A robot's chassis is two parallel 6 mm plates. Beside each drive wheel, posts hold the plates apart and carry the load of the upper one.

- Distance between the plates' facing sides: 106 mm.
- Each plate has a 6.6 mm hole on the post's axis. An M6 × 16 button-head screw enters from each side.
- Load: up to 440 N along the axis, if one post takes everything that stands on the upper plate.
- Both screws are tightened with hand tools, the upper one last and with the chassis nearly full; the post must not turn with them.
- A tyre comes within 29.5 mm of the axis.
- Dry, indoors.
- 2,400 a year.

The post is a plain spacer with a thread in each end, so I turn it from 14 mm aluminium bar, 106 mm long. Each screw reaches 10 mm into the post after its plate; the M6 threads are 14 mm deep, so it never bottoms.

To stop the post from turning, two flats are milled 12 mm apart. They are 10 mm high and centred 17 mm below the upper end, where a spanner still reaches in when the chassis is full. The weakest section lies there, where flats and upper thread overlap: about 116 mm². At 440 N it sees 4 MPa, so strength does not set the diameter. The 14 mm leaves 4 mm of wall round the thread and stays 22 mm clear of the tyre. Small chamfers at both ends keep burrs off the seating faces.

The model, in CadQuery:

```python
"""Side post."""

import cadquery as cq

TAP_DRILL = {3: 2.5, 4: 3.3, 5: 4.2, 6: 5, 10: 8.5, 14: 12.5, 16: 14.5, 30: 28.5}  # M14, M16 and M30 are fine threads, pitch 1.5
PLATE_T, CHASSIS_Z, UPPER_Z = 6, 66, 178  # undersides of the two plates
CHASSIS_TOP = CHASSIS_Z + PLATE_T
POST_L = UPPER_Z - CHASSIS_TOP
SIDE_POST_D = 14
POST_TAP = 14
FLAT_Z, FLAT_W, FLAT_DEPTH = POST_L - 17, 10, 1  # spanner flats: their middle above the lower end, their height and depth


def tapped(part, end, d, depth):
    """A blind thread, drilled deeper than it is tapped."""
    return part.faces(end).workplane().cboreHole(TAP_DRILL[d], d, depth, depth + d / 2)


d = SIDE_POST_D
lower_thread = 6
lower_tap = POST_TAP

post = cq.Workplane("XY").circle(d / 2).extrude(POST_L).faces("<Z or >Z").chamfer(0.5)
post = tapped(post, "<Z", lower_thread, lower_tap)
post = tapped(post, ">Z", 6, POST_TAP)

flats = (
    cq.Workplane("XY", origin=(0, 0, FLAT_Z))
    .pushPoints([(-(d - FLAT_DEPTH), 0), (d - FLAT_DEPTH, 0)])
    .box(d, 2 * d, FLAT_W)
)
post = post.cut(flats)

result = post
```
